- Soft foot for the end of a drone's landing skid.
- Fits a plain aluminium tube, 20 mm outside, cut square. At least 100 mm of the tube is free.
- The tube lies level. Further along it sits a hard fitting, 28 mm across on the same axis, which must not touch flat ground before the foot does.
- Carries 178 N in a heavy landing.
- Must stay on when dragged through grass, yet be replaceable by hand.
- Sun, water, crop chemicals, 10 to 50 °C.
- 8,000 a year.

EPDM stands sun, water and most water-based sprays, and compression moulding suits a thick, simple cap at this number.

The outside is 30 mm, so the foot's underside lies 1 mm below the 28 mm fitting. Whether that gap survives the full 178 N must be measured. The bore is 19.4 mm on a 20 mm tube: the rubber stretches by 0.6 mm and grips over 65 mm of length, with no screw or glue. A widened mouth helps it start on the tube.

The closed end is 5 mm thick, which covers the sawn edge, and it is rounded so that it slides over grass. Two shallow grooves run round the outside near the end.

CAD program (OpenSCAD, mm):

```openscad
// Foot.

$fn = 96;

LEG_D = 20;
FOOT_D = 30;
FOOT_L = 70;
FOOT_END = 5;

// Points of a quarter arc about c, starting at angle a.
function quarter(c, r, a) =
    let (n = $fn / 4)
    [for (i = [0:n]) c + r * [cos(a + 90 * i / n), sin(a + 90 * i / n)]];

module foot() {
    r = FOOT_D / 2;
    bore = LEG_D / 2 - 0.3;
    low = FOOT_END - FOOT_L;

    rotate_extrude()
        difference() {
            polygon(concat(
                [[0, 0], [bore, 0], [bore, low + 1], [bore + 1, low]],
                quarter([r - 2, low + 2], 2, -90),
                quarter([r - 5, FOOT_END - 5], 5, 0),
                [[0, FOOT_END]]
            ));
            for (z = [-8, -14])
                polygon([[r - 0.6, z], [r + 0.4, z - 1.2], [r + 0.4, z + 1.2]]);
        }
}

foot();
```
